The two upright sides of a tool-lift housing, 208 mm apart, must be tied together at the top, at z 1,580 above ground. With x outward from the machine's centre plane and y forward from the housing's middle, in mm, the sides' inner faces are at x 306 and 514. A mast rises through this level as the tool goes up. With its pins it fills x 424–502 and moves between y 128 and 289, and the arm behind it comes up as far back as y −42. The tool's 10 mm lead goes up with them: it is tied to the mast at x 421–431 and hangs from there in a free bow to the arm, at this level back to about y −84. Leads run below at z 1,567. A cross-plate stands at the rear, with its face at y −372, and reaches up to z 1,580; the front one, at y 372, ends at z 1,380. Up to 5.3 kN of the tool's drag along y reaches the outer side and has to get across to the inner one, which is bolted to the tractor. 120 a year.

A flat plate in its own plane is the shortest way to carry a drag force from one side to the other. I use 4 mm S355, laser-cut, 208 × 730 mm, welded along both long edges.

The mast needs a window of 90 × 395 mm. It clears the pins by 4 mm on one side and 8 mm on the other, the mast's front by 16 mm, and the rising arm by 48 mm. The tool's lead passes 5 mm from the window's inner side and about 6 mm from its rear end, so these edges must be ground round before painting. Only 8 mm of plate is left beside the outer wall, so the force crosses by three strips, 60, 60 and 45 mm wide, at the front, behind the mast window and at the rear. The rear one, beside a second opening of 130 × 170 mm, is the weakest: with a third of the drag it sees 1.8 kN × 65 mm / 1,350 mm³ = 87 MPa.

The rear end stops 7 mm short of the cross-plate there. The front end is free.

CAD program (FreeCAD, mm):

```python
"""Lift roof. Leads the tool's drag from the outer side to the inner one. The mast rises through its longer window.
x and y are the brief's; z = 0 is the middle of the plate's thickness, 1,580 above ground."""

import FreeCAD as App
import Part
from FreeCAD import Vector

LIFT_X = (300, 520)
LIFT_T = 6
ROOF_T = 4
TIE_Y = 375


def window(u0, u1, v0, v1, radius):
    """A cutter with rounded corners, through the whole roof."""
    box = Part.makeBox(u1 - u0, v1 - v0, 2 * ROOF_T, Vector(u0, v0, -ROOF_T))
    upright = [e for e in box.Edges if e.BoundBox.ZLength > ROOF_T]
    return box.makeFillet(radius, upright)


left, right, half = LIFT_X[0] + LIFT_T, LIFT_X[1] - LIFT_T, TIE_Y - 10

plate = Part.makeBox(right - left, 2 * half, ROOF_T, Vector(left, -half, -ROOF_T / 2))

result = plate.cut(window(416, 506, -90, 305, 4)).cut(window(340, 470, -320, -150, 30))
Part.show(result)
```
